Two flat electrode rolls are folded together side by side before they go into a battery can. They have to stay together while a film bag is folded round them and the can is slid on. Design the binding; two per cell, 2,000,000 a year.

Each roll is 170 mm wide, 32.5 mm thick and 186 mm high, with half-round ends and a skin of separator film. They touch on their broad faces. Current tabs leave the top, which must stay free. The bag and can leave at least 1 mm for the binding over the width and 4 mm over the thickness, but the rolls need most of the latter to swell. The binding stays in the electrolyte for life and must not conduct or cut the film.

Anything stiff or thick would press into the separator and use up the room for swelling. A self-adhesive polypropylene tape, 0.05 mm thick, adds only 0.1 mm to the pair in each direction. It insulates and, with an adhesive made for battery electrolyte, can stay in the cell. Polyester tape is common here too, but it slowly breaks down in the electrolyte and releases a compound that carries charge between the electrodes, so the cell discharges itself.

It is wound once round both rolls as a closed band, so the joint between them is held on both narrow sides, and the top stays free for the tabs. The band follows the rolls' outer arcs and runs straight across the valley between their ends.

It is 25 mm wide, which spreads the pull over the soft film. Winding it on needs no tool of its own: the tape comes off a reel and is cut to length.

The part in OpenSCAD (millimetres):

```openscad
// Roll tape. A band round both rolls.

$fn = 192;

TURNS = 42;
FLAT_L = 137.5;
CORE_R = 0.3;
FOIL = 0.015;
CATHODE_COAT = 0.085;  // 170 g/m2 a face, 95% active
ANODE_COAT = 0.065;    // 65 g/m2 a face, 95% active
SEPARATOR_T = 0.02;
CATHODE_T = FOIL + 2 * CATHODE_COAT;
ANODE_T = FOIL + 2 * ANODE_COAT;
LAYER_SET = CATHODE_T + ANODE_T + 2 * SEPARATOR_T;
CORE_T = 8 * SEPARATOR_T;
SLEEVE_T = 3 * SEPARATOR_T;
ANODE_R = CORE_R + CORE_T;
CATHODE_R = ANODE_R + ANODE_T + SEPARATOR_T;
ROLL_T = 2 * (CATHODE_R + TURNS * LAYER_SET + FOIL + SLEEVE_T);
TAPE_T = 0.05;
TAPE_W = 25;
BAG_W = FLAT_L + ROLL_T + 2 * TAPE_T;
BAG_T = 2 * (ROLL_T + TAPE_T);

module rounded_rectangle(w, h, r) {
    hull()
        for (x = [-1, 1], y = [-1, 1])
            translate([x * (w / 2 - r), y * (h / 2 - r)])
                circle(r);
}

module tape() {
    linear_extrude(TAPE_W, center = true)
        difference() {
            rounded_rectangle(BAG_W, BAG_T, ROLL_T / 2 + TAPE_T);
            rounded_rectangle(BAG_W - 2 * TAPE_T, BAG_T - 2 * TAPE_T, ROLL_T / 2);
        }
}

tape();
```
